- Job: side plate at the drive end of a tracked carrier's hull. It carries one track's gearbox and sprocket bearing.
- Datum: sprocket axis; distances run back from it and up.
- Gearbox, inside: 80 mm spigot 2.5 mm high, eight M8 threads on a 95 mm circle, one straight back. It must stay held when the bearing housing comes off.
- Bearing housing, outside: 80 mm pilot 8 mm long, four M8 bolts on the same circle at 45 degrees, flange 118 mm.
- Square tie, 50.8 mm: centre 103 back, 24 down.
- Hull floor: underside 90 down, from 83 back.
- Hull wall, 4.76 mm thick: starts 158 back, from 96 down to 73 up.
- Lift-base pad: underside 125.3 up, from 48 to 148 back.
- Load: 2.5 kN along the track, 113.5 mm outboard of the inner face, and 216 N m.
- Room: 106 ahead, 112 down.
- Outdoors, mud. 300 a year.

The track pulls well outside this plate, so the plate is bent sideways more than it is stretched: 2.5 kN at 107 mm from its middle is 270 N m. I use 12.7 mm S235. Stress falls with the square of thickness, and I estimate 93 MPa across the section and 185 MPa near the tie, so half the thickness would yield. The two pilots also need 10.5 mm of depth between them.

Both units centre in one 80 mm bore, which keeps gearbox and bearing in line without shims. The laser cuts the outline with the bore under size; the bore is then machined to H7 and the holes drilled. Of the eight gearbox threads I use six: two hold the gearbox alone, and four go through the housing as well.

The nose is a 60 mm radius round the axis. Behind it the plate deepens to meet pad, tie and hull wall, with 12 mm radii in the corners where it widens. It is welded in and powder coated, with the bore masked, and so are the faces on which gearbox and housing seat: powder there would creep, slacken the bolts and tilt the units.

The part in CadQuery (millimetres):

```python
"""Drive cheek. Carries reducer and bearing housing in one bore, and takes the track's pull to the drive tie.

x runs back and y up from the ground; the sprocket axis, the brief's datum, is at x 87, y 162.
"""

import math
import cadquery as cq

T_HEAVY = 12.7
CLEAR = {3: 3.4, 4: 4.5, 5: 5.5, 6: 6.6, 8: 9, 10: 11}
DRIVE_X = 87
DRIVE_Z = 162
REDUCER_SPIGOT = 80
REDUCER_PCD = 95
BASE_Z = 300
HULL_TOP = BASE_Z - T_HEAVY
HULL_LOW = 235
HULL_BOTTOM = 66
NOSE_R = 60
CHEEK_END = 245
FLOOR_X0 = 170
PAD_XS = (185, 750, 1010)
PAD_L = 100


def ring_of(count, diameter, first=0):
    return [(diameter / 2 * math.cos(a), diameter / 2 * math.sin(a)) for a in (math.radians(first + 360 * k / count) for k in range(count))]


REDUCER_HOLES = ring_of(8, REDUCER_PCD)
REDUCER_SCREWS, REDUCER_BOLTS = REDUCER_HOLES[::4], REDUCER_HOLES[1::2]  # two hold the reducer by itself, four more go through the bearing housing

post0, post1 = PAD_XS[0] - PAD_L / 2, PAD_XS[0] + PAD_L / 2
cheek = (
    cq.Workplane("XY")
    .moveTo(DRIVE_X, DRIVE_Z + NOSE_R)
    .threePointArc((DRIVE_X - NOSE_R, DRIVE_Z), (DRIVE_X, DRIVE_Z - NOSE_R))
    .lineTo(post0 - 10, DRIVE_Z - NOSE_R)
    .lineTo(FLOOR_X0 - 6, HULL_BOTTOM)
    .lineTo(CHEEK_END, HULL_BOTTOM)
    .lineTo(CHEEK_END, HULL_LOW)
    .lineTo(post1, HULL_TOP)
    .lineTo(post0, HULL_TOP)
    .lineTo(post0 - 10, DRIVE_Z + NOSE_R)
    .close()
    .extrude(T_HEAVY)
    .edges("|Z")
    .edges(cq.selectors.BoxSelector((post0 - 11, 0, 0), (FLOOR_X0, HULL_LOW, T_HEAVY)))
    .fillet(12)
)

holes = (
    cq.Workplane("XY", origin=(DRIVE_X, DRIVE_Z, 0))
    .circle(REDUCER_SPIGOT / 2)  # H7
    .pushPoints(REDUCER_SCREWS + REDUCER_BOLTS)
    .circle(CLEAR[8] / 2)
    .extrude(T_HEAVY)
)

result = cheek.cut(holes)
```
